Design the sliding catch that stops a pool cleaner's outlet head at each half turn. Datum: centre axis, pool floor z = 0; sizes in mm.

1. A pump wheel, 37 across with its top at z 145.3, spins below. Its swirl raises the pressure outward. At full speed the catch must rise 3; at 40% speed it must stay down.
2. It rests on three oval stays, 6.6 × 9.2, tops at z 146.3, radius 23, at 0° and ±125°. Core legs of 6.2 rise from them.
3. The core above has a bore of radius 24.9 from z 148 to its ceiling at z 156.5. Slots of 5.6 × 3.6 at radius 16 on the y axis lead up to z 158.7.
4. The head's stops hang to z 160 at radius 16, may rise 0.7, and push with 3 N in all.
5. A spring, 8.2 across, presses down with 0.21 N at rest and 0.30 N lifted.
6. The surrounding wall has radius 33.6. Wet; 40,000 a year.

Water has to do the lifting, so the catch is a ring piston. It is open in the middle, where pressure is low, and has a flange of radius 28.6 mm that hangs 3.5 mm lower and reaches out to where the swirl has become pressure.

At full speed I estimate 0.9 N of lift at rest and 0.5 N at the top, where the spring presses with 0.30 N. At 40% speed the lift at rest falls with the square to 0.14 N, below the spring's 0.21 N. Both need a tank test.

Two pawls rise through the core's slots. Down, they end at z 159.3, clear of the stops by 0.7 mm. Lifted, they reach z 162.3 and overlap the stops by at least 1.6 mm. Broad feet under the pawls meet the core's ceiling after 3 mm.

The ring has 0.3 mm of clearance in the core, and the flange has slots for the stays. A bar across the middle joins the pawls and seats the spring. Acetal slides wet without grease, and injection moulding gives these details in one light piece.

CAD program (FreeCAD, mm):

```python
"""Catch."""

import FreeCAD as App
import Part
from FreeCAD import Vector
from math import radians, sin, tan

RIB = 2.2
DRAFT = 0.6
ROOT_R = 0.6
STAY_R, STAY_Z, STAY_ANGLES = 23, 146.3, (0, 125, -125)  # uneven, so that core and catch fit only with the pawls and their slots on the y axis
CORE_R = 27.5
CORE_DECK = 158.7
LEG_D = 6.2
CATCH_T, CATCH_LIFT, CATCH_HOLE_R, PAWL_R, PAWL_W, PAWL_L = 2, 3, 17, 16, 3, 5
CATCH_R, CATCH_FLANGE_R, CATCH_DROP, CATCH_SLOT_GAP, CATCH_SLOT_LEAN = CORE_R - 2.9, 28.6, 3.5, 0.6, 5
CATCH_Z = STAY_Z - CATCH_DROP
SPRING_D = 8.2
SPRING_WIRE = 0.3
SEAM = 7  # where a full turn begins, clear of ribs and bosses
ORIGIN = [App.Placement()]
UP = Vector(0, 0, 1)


def lean(height, draft=DRAFT):
    """How far a drafted wall of that height leans in."""
    return abs(height) * tan(radians(draft))


def around(angles, r=0):
    """Places about the upright axis, each with its x pointing outward."""
    return [App.Placement(Vector(), App.Rotation(UP, a)) * App.Placement(Vector(r, 0, 0), App.Rotation()) for a in angles]


def outline(points):
    """A closed wire through points (x, y) or (x, y, corner radius)."""
    corners = []
    for i, point in enumerate(points):
        p = Vector(point[0], point[1], 0)
        if len(point) == 2:
            corners.append([p])
            continue
        r = point[2]
        before, after = points[i - 1], points[(i + 1) % len(points)]
        u = (Vector(before[0], before[1], 0) - p).normalize()
        v = (Vector(after[0], after[1], 0) - p).normalize()
        half = u.getAngle(v) / 2
        middle = (u + v).normalize()
        corners.append([p + u * (r / tan(half)), p + middle * (r / sin(half) - r), p + v * (r / tan(half))])
    edges = []
    for i, corner in enumerate(corners):
        edges.append(Part.LineSegment(corners[i - 1][-1], corner[0]).toShape())
        if len(corner) == 3:
            edges.append(Part.Arc(*corner).toShape())
    return Part.Wire(edges)


def box(x0, x1, y0, y1, *corner):
    return [(x0, y0, *corner), (x1, y0, *corner), (x1, y1, *corner), (x0, y1, *corner)]


def turned(points):
    """A section (r, z) revolved about z."""
    section = Part.Face(outline(points).rotated(Vector(), Vector(1, 0, 0), 90).rotated(Vector(), UP, SEAM))
    return section.revolve(Vector(), UP, 360)


def raised(plan, root, tip, at=ORIGIN, draft=DRAFT):
    """A box plan (x0, x1, y0, y1 and perhaps a corner radius) raised from its root to its tip, narrowing by the draft."""
    base = outline(box(*plan)).translated(Vector(0, 0, root))
    if draft:
        d = lean(tip - root, draft)
        x0, x1, y0, y1, *corner = plan
        end = outline(box(x0 + d, x1 - d, y0 + d, y1 - d, *[r - d for r in corner]))
        prism = Part.makeLoft([base, end.translated(Vector(0, 0, tip))], True, True)
    else:
        prism = Part.Face(base).extrude(Vector(0, 0, tip - root))
    return [prism.transformed(p.toMatrix()) for p in at]


SIDES = around((90, 270))
STAYS = around(STAY_ANGLES, STAY_R)


def stay_plan(grow=0):
    """One of the three stays that carry the core."""
    return (-3.3 - grow, 3.3 + grow, -4.6 - grow, 4.6 + grow, 3.1 + grow)


CORE_UNDER = CORE_DECK - RIB


def make_catch():
    """A ring piston in the core, open in the middle to the low pressure behind the impeller. Its flange reaches out under the core, where the impeller's
    swirl has become pressure: at full speed that lifts it, and its pawls hold the head.
    After a pause the pump runs for half a second at 40% speed: the spring keeps the catch down, and 7 N mm of swirl turn the head past it,
    against 3 N mm that the stays and the thrust washer take. If the wheels that the cleaner rolls on then stay still, the controller repeats the step."""
    # Ring, and the flange that hangs from it, slotted for the stays
    top, flange, web = STAY_Z + CATCH_T, CATCH_Z + CATCH_T, CATCH_R - CATCH_T
    catch = turned([(CATCH_HOLE_R, top), (CATCH_R - lean(top - flange), top), (CATCH_R, flange, ROOT_R / 2), (CATCH_FLANGE_R, flange), (CATCH_FLANGE_R, CATCH_Z),
                    (web + lean(CATCH_DROP), CATCH_Z), (web, STAY_Z, ROOT_R), (CATCH_HOLE_R, STAY_Z)])
    catch = catch.cut(raised(stay_plan(CATCH_SLOT_GAP), CATCH_Z, STAY_Z, STAYS, CATCH_SLOT_LEAN))
    # Bar that carries the pawls and the spring's seat
    bar = Part.makeBox(PAWL_W + 1, 2 * CATCH_HOLE_R + 2, CATCH_T, Vector(-PAWL_W / 2 - 0.5, -CATCH_HOLE_R - 1, STAY_Z))
    catch = catch.fuse(bar).removeSplitter()
    catch = catch.fuse(Part.makeCylinder(SPRING_D / 2 + 1, CATCH_T, Vector(0, 0, STAY_Z))).removeSplitter()
    catch = catch.fuse(turned(box(SPRING_D / 2 - 2, SPRING_D / 2 - SPRING_WIRE - 0.2, top, top + 1.5))).removeSplitter()
    catch = catch.cut(raised((-LEG_D / 2 - 0.25, 6, -LEG_D / 2 - 0.25, LEG_D / 2 + 0.25, LEG_D / 2), STAY_Z, top, STAYS, draft=0))
    catch = catch.fuse(raised((PAWL_R - PAWL_L / 2 - 2, PAWL_R + PAWL_L / 2 + 2, -PAWL_W / 2 - 0.15, PAWL_W / 2 + 0.15), STAY_Z + 1, CORE_UNDER - CATCH_LIFT, SIDES))
    catch = catch.removeSplitter()
    catch = catch.fuse(raised((PAWL_R - PAWL_L / 2, PAWL_R + PAWL_L / 2, -PAWL_W / 2, PAWL_W / 2), CORE_UNDER - CATCH_LIFT, CORE_DECK + 0.6, SIDES))
    return catch.removeSplitter()


result = make_catch()
Part.show(result)
```
